A small stop closes the end of a lock handle's housing and keeps a spring-driven bolt, 13 mm wide, from sliding out; the push is under 10 N. Outdoor locks need 50,000 of these stops a year. One M3 screw holds it, and from that screw's axis the seat is a recess 14.4 mm wide and 0.7 to 0.8 mm deep, whose lower edge is 3.9 mm down. The bolt's shoulder spans 4.7 to 5.6 mm up, flush with the seat's floor, and above 5.6 mm the bolt must pass freely; a fixed catch plate stands 3.2 mm out from that floor.

A flat plate is enough for 10 N, so this is a blank of DC01 steel, pierced for the screw, tumbled and powder coated against the weather.

Its upper edge lies 5.45 mm above the screw. That covers 0.75 mm of the bolt's shoulder and stays 0.15 mm below the part of the bolt that slides past, which leaves room for the coat. The 3.4 mm hole would let the plate rise 0.2 mm on the screw, into the bolt's path, so it is pressed down against the recess's lower edge while the screw is tightened. Even 0.2 mm lower it covers 0.55 mm of the shoulder.

A plate on one screw could turn and let the shoulder go. It is therefore 14 mm wide in the 14.4 mm recess, with its lower edge drawn 0.2 mm from the recess's and pressed down against it, so the walls hold it square.

At 2 mm thick it stands 1.2 to 1.3 mm out of the recess and clears the catch plate by 1.2 mm. The corners are rounded to 1 mm.

The part in CadQuery (millimetres):

```python
"""Retainer. Its edge stops the bolt's shoulder."""

import cadquery as cq

M3_CLEAR = 3.4
LEDGE_Z = 12
RETAINER_W, RETAINER_T, RETAINER_Z, RETAINER_SCREW_Z = 14, 2, 2.8, 6.5
LATCH_Z = LEDGE_Z + 0.1

y0 = LATCH_Z - 0.15 - RETAINER_SCREW_Z
y1 = RETAINER_Z - RETAINER_SCREW_Z

retainer = (
    cq.Workplane("XY")
    .center(0, (y0 + y1) / 2)
    .rect(RETAINER_W, y0 - y1)
    .extrude(RETAINER_T)
    .edges("|Z")
    .fillet(1)
    .faces(">Z")
    .workplane(origin=(0, 0, 0))
    .hole(M3_CLEAR)
)

result = retainer
```
